- Stops a battery pack from rattling along its length inside a sealed housing.
- The pack is 37.6 mm square, 68 mm long and weighs 195 g; a sleeve guides its sides.
- Datum: the centre of the pack's end face. One pad goes at each end.
- At the lower end a flat floor lies 2 mm away. At the upper end two ribs, 10 mm apart and about 1 mm wide, end 2 mm away; they begin 2.4 mm from the centre and run outward.
- The pad must stay on the pack while it is lowered in.
- Dry, to about 60 °C.
- 120,000 a year.

The gaps add up to 4 mm and the two 3 mm pads to 6 mm, so together they are squeezed by a third. That keeps the pack tight when its length varies a little, without pressing hard on the cells. The two ends don't share the squeeze equally: the floor bears on the whole of its pad, about 750 mm², but the ribs on only 2 × 12 × 1 = 24 mm². So the ribs sink in by up to 2 mm, and the pack sits up to 1 mm high. With the housing upside down, the ribs carry the pack's 1.9 N at about 80 kPa. The foam must be firm enough to bear that at a squeeze of two thirds; a softer one would let the lower pad leave the floor, and the pack rattle.

I cut it from self-adhesive foam sheet with a steel-rule die. The adhesive holds it on the pack during assembly, and no other fixing is needed.

It is 28 mm square, which leaves nearly 5 mm free along each edge of the pack's end: a pad stuck on slightly askew still doesn't catch in the sleeve. It covers the first 12 mm of both ribs at the upper end. The 6 mm corners don't peel as readily as sharp ones. Both ends take the same pad.

The model, in FreeCAD:

```python
"""Pack pad."""

import FreeCAD as App
import Part
from FreeCAD import Vector

PAD_THICK = 3

pad = Part.makeBox(28, 28, PAD_THICK, Vector(-14, -14, 0))
corners = [e for e in pad.Edges if e.BoundBox.ZLength > PAD_THICK / 2]
pad = pad.makeFillet(6, corners)

result = pad
Part.show(result)
```
